Each pole of a circuit breaker, a resin box with a plug socket at either end, stands on a base that bolts to the tank's thin floor; 3,000 are needed a year. From the middle of the base at floor level, M8 weld studs with feet 11 mm across and 1 mm high stand 188 mm to each side, the box's two 36 mm legs with M8 threads in their soles stand 62 mm to each side, and the box's underside is 42 mm up; when closed, the drive pushes with 1,060 N, outward and 24 degrees down, 203 mm above the floor, and the sockets may hardly tip. The pole must lift 22 mm off its studs although a ring transformer, 133 mm in diameter on an axis 99 mm up, begins 197 mm from the middle.

The push tries to tip the pole, and a thin floor can't hold it, so the base itself must be stiff. A channel cut from 5 mm mild steel and bent needs no tool of its own; it is zinc plated.

- Section: 64 mm wide, with flanges turned up to 24 mm. Its second moment is about 22,400 mm⁴; a flat strip of 64 x 5 mm has 667, 34 times less. The sockets should tip by about 0.1 mm, still to be tested.
- Length: 396 mm, 10 mm past each stud.
- Flange corners: cut off by 12 mm at the ends. Lifted 22 mm, a square corner would strike the transformer.
- Windows: three, 22 mm wide. They save about 0.16 kg and cost some 16% of the stiffness where they lie.
- Underside: countersunk for the legs' M8 screws and for the studs' feet, so the channel lies flat.

The part in OpenSCAD (millimetres):

```openscad
// Pole base. A channel, so stiff that the drive's push should tip the pole's sockets only 0.1. Drawn upside down: the underside, countersunk for the screws' heads and the studs' feet, lies on z = 0, and the flanges point to -z.

$fn = 96;
eps = 0.01;

SCREW = 8;
CLEAR = 9;  // clearance hole for that screw
COUNTERSINK = 2.24;  // across a countersunk head, in diameters
STUD_COLLAR = 3;  // how much wider the foot of a flanged weld stud is
STUD_COLLAR_H = 1;
CASE_LEG_X = 62;
BASE_W = 64;
BASE_H = 24;
BASE_T = 5;
BASE_STUD_X = 188;
BASE_END = 10;
BASE_WINDOW_W = 22;
BASE_WINDOWS = [[-142, 52], [0, 84], [142, 52]];  // middle and length; they lie where the channel is bent least

// From the middle, and across the countersink.
BASE_HOLES = [
    [CASE_LEG_X, COUNTERSINK * SCREW],
    [BASE_STUD_X, CLEAR + STUD_COLLAR + 2 * STUD_COLLAR_H]
];

end_x = BASE_STUD_X + BASE_END;

// Upright block between two heights, with its top corners rounded.
module arch(w, bottom, top, r) {
    hull() {
        for (s = [1, -1])
            translate([s * (w / 2 - r), top - r]) circle(r);
        translate([-w / 2, bottom]) square([w, top - r - bottom]);
    }
}

// Edge view of the channel, with an inside radius of BASE_T at each bend.
module folded() {
    difference() {
        arch(BASE_W, -BASE_H, 0, 2 * BASE_T);
        arch(BASE_W - 2 * BASE_T, -BASE_H - eps, -BASE_T, BASE_T);
    }
}

module panel(w, h, r) {
    offset(r) square([w - 2 * r, h - 2 * r], center = true);
}

module end_chamfer(c) {
    rotate([90, 0, 0])
        linear_extrude(BASE_W + 2 * eps, center = true)
            polygon([
                [end_x - c - eps, -BASE_H - eps],
                [end_x + eps, -BASE_H - eps],
                [end_x + eps, -BASE_H + c + eps]
            ]);
}

// 90 degree countersink, open at z = 0.
module countersunk_hole(r, sunk_r) {
    translate([0, 0, -BASE_T - eps])
        cylinder(h = BASE_T + 2 * eps, r = r);
    translate([0, 0, r - sunk_r])
        cylinder(h = sunk_r - r + eps, r1 = r, r2 = sunk_r + eps);
}

difference() {
    rotate([90, 0, 90])
        linear_extrude(2 * end_x, center = true) folded();

    // the corners pass under the transformers as the pole leaves its studs
    for (side = [0, 1])
        mirror([side, 0, 0]) end_chamfer(BASE_H / 2);

    for (window = BASE_WINDOWS)
        translate([window[0], 0, -BASE_T - eps])
            linear_extrude(BASE_T + 2 * eps)
                panel(window[1], BASE_WINDOW_W, BASE_T);

    for (hole = BASE_HOLES, s = [1, -1])
        translate([s * hole[0], 0, 0])
            countersunk_hole(CLEAR / 2, hole[1] / 2);
}
```
